A lift-out rack holds 25 glass cups, 50 mm across and up to 0.26 kg each, in a 5 × 5 grid at 54 mm pitch, and its floor has to be designed. The datum is the centre of the grid, at the height of the aluminium deck on which the rack stands. The cups' feet must be 2 mm up. Two end walls have inner faces 138 mm to the front and rear, with grooves 2 mm deep and 10 mm high for this part. Two tapered 6 mm pins rise 8 mm from the deck, 27 mm to the left and 81 mm to the front and rear. The next rack is centred 276.5 mm away, and a case wall can stand 138.5 mm to the right. Cups come back hot and wet, and may warm the rack by 35 K. Two racks per instrument make 200 a year.

Warmth decides the fit. PP resists acid and hot water and can be welded to the walls, but over 35 K a 274 mm width grows about 1.2 mm more than the deck. At 274 mm the base keeps 2.5 mm to the next rack and 1.5 mm to the case. The rear pin gets a 6.3 mm round hole, the front one a slot 9 mm long from front to back, so that growth between the pins is free. Both have 2 mm lead-ins underneath.

The base is 10 mm thick and 280 mm long, filling both grooves. Twenty-five pockets of 51 mm leave a 2 mm floor and 3 mm webs. Carried full, with 63 N across 276 mm, the middle row is stressed to about 4 MPa and may sag 3 mm; on the deck it lies flat again.

It is milled from sheet, pockets first, then turned over for the pins.

The model, in FreeCAD:

```python
"""Rack base."""

import FreeCAD as App
import Part
from FreeCAD import Vector

BOTH = (-1, 1)
CUP_HOLE = 51
CUP_PITCH = 54
RACK_W, RACK_SPAN = 274, 276  # the width leaves a warm rack room to grow; the span lies between its walls
RACK_BASE = 10
RACK_FLOOR = 2
RACK_GROOVE = 2  # the walls' grooves locate the base for welding
RACK_PINS = [(-CUP_PITCH / 2, s * 1.5 * CUP_PITCH) for s in BOTH]
RACK_PIN_D = 6
RACK_LEAD_IN = 2
RACK_PIN_HOLE, RACK_PIN_SLOT = RACK_PIN_D + 0.3, 9  # the front pin stands in a slot, along which a warm base grows


def slot(center, length, width, height):
    """A slot along y, standing on z = 0."""
    x, y = center
    r = width / 2
    h = (length - width) / 2
    a, b = Vector(x + r, y - h, 0), Vector(x + r, y + h, 0)
    c, d = Vector(x - r, y + h, 0), Vector(x - r, y - h, 0)
    wire = Part.Wire([
        Part.LineSegment(a, b).toShape(),
        Part.Arc(b, Vector(x, y + h + r, 0), c).toShape(),
        Part.LineSegment(c, d).toShape(),
        Part.Arc(d, Vector(x, y - h - r, 0), a).toShape(),
    ])
    return Part.Face(wire).extrude(Vector(0, 0, height))


def bore(shape, point, d, depth, lead_in=0):
    shape = shape.cut(Part.makeCylinder(d / 2, depth, point))
    if lead_in:
        shape = shape.cut(Part.makeCone(d / 2 + lead_in, d / 2, lead_in, point))
    return shape


span = RACK_SPAN + 2 * RACK_GROOVE
base = Part.makeBox(RACK_W, span, RACK_BASE, Vector(-RACK_W / 2, -span / 2, 0))
cups = [
    Part.makeCylinder(CUP_HOLE / 2, RACK_BASE, Vector(i * CUP_PITCH, j * CUP_PITCH, RACK_FLOOR))
    for i in range(-2, 3)
    for j in range(-2, 3)
]
base = base.cut(cups)
base = base.cut(slot(RACK_PINS[0], RACK_PIN_SLOT, RACK_PIN_HOLE, RACK_BASE))
front = Vector(*RACK_PINS[0], 0)
rim = [
    e for e in base.Edges
    if abs(e.CenterOfMass.z) < 1e-4 and e.CenterOfMass.distanceToPoint(front) < RACK_PIN_SLOT
]
base = base.makeChamfer(RACK_LEAD_IN, rim)
base = bore(base, Vector(*RACK_PINS[1], 0), RACK_PIN_HOLE, RACK_BASE, RACK_LEAD_IN)

result = base
Part.show(result)
```
